Turn a 9 mm lift into the closing of two gripper fingers: that is this part's job. It hangs under a plate that a small air cylinder raises. Datum: x and y from the cylinder's axis (y rearward), z from the plate's underside, lowered.
- Fixings in the plate: M3 screws at (±5.5, 21.5), a slip-fit hole at (0, 21.5) for a 3 mm dowel pressed into this part, a fixed 2.5 mm dowel at (7, 17.8) that stands out 3.5 below.
- Rollers: 4.5 diameter, from y = 15.4 to 17.9, on studs that end at y = 18.7. Lowered, their centres are at (x, z) = (-5.5, -4.8) and (5.5, -11.5).
- During the lift the left roller must move 2 in +x, level. The right one moves 2 in -x and 1.5 up.
- Finger guide in front: rear face at y = 15, with screw heads beyond x = ±10.2.
- Block below: z = -21.
- Lift force: 11 N, at most 20 N. Greased, indoors.
- Quantity: 10 a year.

Both paths are straight, so two straight slots are enough. Relative to the rising block, the left roller goes 2 across and 9 down, a slant of 12.5°. The right one goes 2 across and 7.5 down, or 15°. The fingers gain force by 9 / (2 + 2): 11 N becomes 25 N on each.

The block is 19 x 9.5 x 20.5, which fits between the screw heads and stays 0.5 above the block below. The slots are 4.6 wide for 0.1 mm play and 3.6 deep to clear the studs. They run past both ends of the stroke, and the right one opens at the bottom. Being open at the front, they let the cam go on over the rollers from behind.

At 20 N of lift a roller presses with 46 N on a 2.4 mm line, about 560 MPa. 42CrMo4 milled as sold, near 30 HRC, carries that without hardening and its distortion. It is blackened.

The part in CadQuery (millimetres):

```python
"""Cam. x and z are as in the brief; y = 0 lies 4.5 behind the cylinder's axis."""

import math

import cadquery as cq

SIDES = (-1, 1)
PITCH = {2: 0.4, 2.5: 0.45, 3: 0.5, 4: 0.7, 5: 0.8, 6: 1, 8: 1.25}
LEAD_IN = 0.3
DOWEL_D = 3
PRESS_FIT, SLIP_FIT = -0.02, 0.02  # reamed holes, against their dowels
GRIP_STROKE, FINGER_TRAVEL, HOOK_RISE = 9, 2, 1.5
YOKE_TOP = 40
GAUGE_REAR = 20.5
GAUGE_PIN_D = 2.5
GAUGE_PIN_OUT = 3.5
CAM_PIN = (7, 13.3)
CAM_W, CAM_FRONT, CAM_H, CAM_SCREW_X, CAM_SCREW_Y, CAM_THREAD = 19, 11, 20.5, 5.5, 17, 7
CAM_SLOT_W, CAM_SLOT_DEPTH, CAM_RUN = 4.6, 3.6, (-0.15, 1.3)  # the slots' ends are shares of the stroke
GUIDE_FLOOR = 24.5
PIN_X = 5.5
PUSH_PIN_Z = 10.7
HOOK_PIN_Z = 4


def turned(*profile):
    """A solid of revolution about z through (diameter, z) points."""
    points = [(d / 2, z) for d, z in profile]
    return cq.Workplane("XZ").polyline(points).close().revolve(360, (0, 0), (0, 1))


def slots(lines, width, plane, thickness):
    """Round-ended slots or tongues, each between two centres."""
    sketch = plane
    for (x0, y0), (x1, y1) in lines:
        length = math.hypot(x1 - x0, y1 - y0) + width
        angle = math.degrees(math.atan2(y1 - y0, x1 - x0))
        sketch = sketch.moveTo((x0 + x1) / 2, (y0 + y1) / 2).slot2D(length, width, angle)
    return sketch.extrude(thickness)


def tap_drill(d):
    return round(d - PITCH[d], 2 if d <= 3 else 1)


def blind_hole(d, depth, core, beyond, point=0.3):
    """A tapped or reamed hole, and under it what is left of the drill's hole and point."""
    floor = depth + beyond
    return turned(
        (0, 0),
        (d + 2 * LEAD_IN, 0),
        (d, -LEAD_IN),
        (d, -depth),
        (core, -depth),
        (core, -floor),
        (0, -floor - point * core),
    )


def tapped(d, depth):
    return blind_hole(d, depth, tap_drill(d), 2 * PITCH[d])


def reamed(d, depth):
    return blind_hole(d, depth, round(d - 0.2, 1), 0.8)


def facing_front(y):
    """The x-z plane at y; it extrudes toward the front."""
    return cq.Workplane("XZ", origin=(0, y, 0))


CAM_SCREWS = [(CAM_SCREW_X * s, CAM_SCREW_Y) for s in SIDES]
PUSH_WAY, HOOK_WAY = (FINGER_TRAVEL, 0), (-FINGER_TRAVEL, HOOK_RISE)
PUSH_PIN, HOOK_PIN = (-PIN_X, PUSH_PIN_Z), (PIN_X, HOOK_PIN_Z)


def moved(point, way, share):
    return point[0] + way[0] * share, point[1] + way[1] * share


CAM_SLOTS = [
    [moved((x, GUIDE_FLOOR + z - YOKE_TOP), (way[0], way[1] - GRIP_STROKE), share) for share in CAM_RUN]
    for (x, z), way in ((PUSH_PIN, PUSH_WAY), (HOOK_PIN, HOOK_WAY))
]

cam = (
    cq.Workplane("XY", origin=(-CAM_W / 2, CAM_FRONT, -CAM_H))
    .box(CAM_W, GAUGE_REAR - CAM_FRONT, CAM_H, centered=False)
    .cut(slots(CAM_SLOTS, CAM_SLOT_W, facing_front(CAM_FRONT), -CAM_SLOT_DEPTH))
)
for x, y in CAM_SCREWS:
    cam = cam.cut(tapped(3, CAM_THREAD).translate((x, y, 0)))
cam = cam.cut(reamed(DOWEL_D + PRESS_FIT, CAM_THREAD).translate((0, CAM_SCREW_Y, 0)))
cam = cam.cut(reamed(GAUGE_PIN_D + SLIP_FIT, GAUGE_PIN_OUT + 0.5).translate((*CAM_PIN, 0)))

result = cam
```
